- Job: close the underside of a 10 mm thin servo and take the heads of the four screws that clamp its case together.
- Heights count from the outer underside, y from its middle, toward the lead.
- The middle case meets it at height 3, with an outline of 9.9 × 23.1 mm. Two tongues reach 0.5 mm down, at x ±4.15 to ±4.5, 16 mm long.
- Screws: 1.2 mm, with heads 2 mm across and 0.6 high, at x ±3.8, y ±10.4. Heads may not stand proud.
- An 8 mm motor at y −6.7 reaches down to height 1.0 at its end cap, which is 6.6 mm across, and 1.8 at its can.
- A circuit board 8 mm wide has its underside at height 1.8, from y −2.3 to 9.9. Its two corners toward the lead are cut back to 1.35 mm from the screws' axes.
- The lead's soft sleeve passes the end wall at height 3, through an opening of 4.8 × 2.4 mm shared equally with the middle case.
- Needed: 20,000 a year, for dry use.

The motor's end cap comes down to 1.0 mm, so the floor can be only 0.8 mm thick. A boss round each screw fills the corner up to the seam. The screw heads need recesses 0.7 mm deep to lie below the surface, and the floor would then join each boss by only 0.1 mm. I therefore thicken the floor round the bosses to 1.6 mm, just under the board and the motor's can. That makes the joint 0.9 mm. The recesses are open toward the corners.

It is moulded in PA6-GF30 and parted at the rim, so one core forms the inside, the screw holes, the tongues' rebates and the half notch for the sleeve. Sides lean in by 0.5° for release.

The end wall behind the motor is relieved over a width of 4 mm, since the can comes within 0.05 mm of it. The rebates are 0.05 mm deeper than the tongues, so the rim closes on the seam first.

The model, in FreeCAD:

```python
"""Bottom cover."""

import FreeCAD as App
import Part
from FreeCAD import Vector
from math import radians, tan

CASE_W, CASE_L, CORNER_R = 10, 23.2, 0.5
LOW_SEAM = 3
HIGH_SEAM = 10
EDGE, DRAFT = 0.3, 0.5
WALL = 0.8
LOW_INSET = (HIGH_SEAM - LOW_SEAM) * tan(radians(DRAFT))  # the case is widest at the high seam
TONGUE_X, TONGUE_T, TONGUE_L, TONGUE_H, TONGUE_PLAY = 4.15, 0.35, 16, 0.5, 0.05
SCREW_X = 3.8
SCREW_Y = 10.4
HEAD_D = 2
HEAD_SEAT = 0.7
HEAD_PLAY = 0.05
BOSS_R = 1.2
CLEAR_D = 1.3
SEAT_R = 1.85
SCREW_PLACES = [(sx * SCREW_X, sy * SCREW_Y) for sy in (1, -1) for sx in (1, -1)]
END_PLAY = 0.05
CLEAR = 0.15
BREAK = 0.1


def gear_distance(module, pinion, wheel):
    return module * (pinion + wheel) / 2


# module, pinion, wheel
FIRST = (0.15, 9, 43)
FOURTH = (0.2, 10, 31)
LAST = (0.3, 9, 25)
OUTPUT_Y = 6.4
LONG_PIN_Y = OUTPUT_Y - gear_distance(*LAST)
SHORT_PIN_Y = LONG_PIN_Y - gear_distance(*FOURTH)
MOTOR_Y = SHORT_PIN_Y - gear_distance(*FIRST)
MOTOR_D = 8
BOARD_Z = 1.8
BOARD_GAP = 0.2
SLEEVE_R = 0.5
NOTCH_W = 4.8
NOTCH_H = 2.4


def lean(z):
    """How far the draft brings a side in at height z, from the low seam down."""
    return (LOW_SEAM - z) * tan(radians(DRAFT))


def rounded_rectangle(width, length, radius, z):
    x, y = width / 2 - radius, length / 2 - radius
    corners = [(x, y, 0), (-x, y, 90), (-x, -y, 180), (x, -y, 270)]
    arcs = [Part.makeCircle(radius, Vector(cx, cy, z), Vector(0, 0, 1), a, a + 90) for cx, cy, a in corners]
    edges = []
    for arc, following in zip(arcs, arcs[1:] + arcs[:1]):
        start = arc.valueAt(arc.LastParameter)
        end = following.valueAt(following.FirstParameter)
        edges += [arc, Part.makeLine(start, end)]
    return Part.Wire(edges)


def case_outline(inset, z):
    return rounded_rectangle(CASE_W - 2 * inset, CASE_L - 2 * inset, CORNER_R - inset, z)


def room_rectangle(inset, z):
    x = CASE_W / 2 - WALL - inset
    y = CASE_L / 2 - WALL - inset
    return Part.makePolygon([Vector(-x, -y, z), Vector(x, -y, z), Vector(x, y, z), Vector(-x, y, z), Vector(-x, -y, z)])


def at_corners(shape, radius):
    """The shape at the four corners of the case, out from a radius round each screw."""
    x, y = SCREW_X + radius, SCREW_Y + radius
    return Part.makeCompound([shape.translated(Vector(sx * x, sy * y, 0)) for sy in (1, -1) for sx in (1, -1)])


def corner_squares(radius, z, height):
    """The four corners of the case, out from a radius round each screw."""
    square = Part.Face(rounded_rectangle(4 * radius, 4 * radius, radius, z))
    return at_corners(square.extrude(Vector(0, 0, height)), radius)


def room():
    """What the walls and the screw bosses leave free."""
    space = Part.makeLoft([room_rectangle(LOW_INSET + lean(z), z) for z in (WALL, LOW_SEAM)], True, True)
    boss = Part.makeLoft(
        [
            rounded_rectangle(4 * BOSS_R + 2 * lean(z), 4 * BOSS_R + 2 * lean(z), BOSS_R + lean(z), z)
            for z in (WALL, LOW_SEAM)
        ],
        True,
        True,
    )
    return space.cut(at_corners(boss, BOSS_R))


def tongue_rebates():
    """The rebates that take the two seam tongues, with play."""
    inner = TONGUE_X - WALL / 4
    outer = TONGUE_X + TONGUE_T + TONGUE_PLAY
    length = TONGUE_L + 2 * TONGUE_PLAY
    depth = TONGUE_H + END_PLAY
    return [
        Part.makeBox(outer - inner, length, depth, Vector(x, -length / 2, LOW_SEAM - depth))
        for x in (inner, -outer)
    ]


def sleeve_notch():
    depth = WALL + 2 * BREAK
    notch = Part.makeBox(
        NOTCH_W, depth, NOTCH_H, Vector(-NOTCH_W / 2, CASE_L / 2 - depth, LOW_SEAM - NOTCH_H / 2)
    )
    return notch.makeFillet(SLEEVE_R, [e for e in notch.Edges if e.BoundBox.YLength > depth / 2])


cover = Part.makeLoft(
    [
        case_outline(LOW_INSET + lean(0) + EDGE, 0),
        case_outline(LOW_INSET + lean(EDGE), EDGE),
        case_outline(LOW_INSET, LOW_SEAM),
    ],
    True,
    True,
)
cover = cover.cut(room())

# room behind the motor's can
motor_l = MOTOR_D + 2 * CLEAR
cover = cover.cut(
    Part.makeBox(
        MOTOR_D / 2, motor_l, LOW_SEAM, Vector(-MOTOR_D / 4, MOTOR_Y - motor_l / 2, BOARD_Z - BOARD_GAP)
    )
)

# seats just under the board and the can, over the screw heads' recesses
seat_h = BOARD_Z - BOARD_GAP - WALL
seats = corner_squares(SEAT_R, WALL, seat_h).common(
    Part.makeBox(CASE_W - WALL, CASE_L - WALL, seat_h, Vector(-(CASE_W - WALL) / 2, -(CASE_L - WALL) / 2, WALL))
)
cover = cover.fuse(seats).removeSplitter()

cover = cover.cut(corner_squares(HEAD_D / 2 + HEAD_PLAY, 0, HEAD_SEAT))
for x, y in SCREW_PLACES:
    cover = cover.cut(Part.makeCylinder(CLEAR_D / 2, LOW_SEAM, Vector(x, y, 0)))
for rebate in tongue_rebates():
    cover = cover.cut(rebate)
cover = cover.cut(sleeve_notch())

result = cover.removeSplitter()
Part.show(result)
```
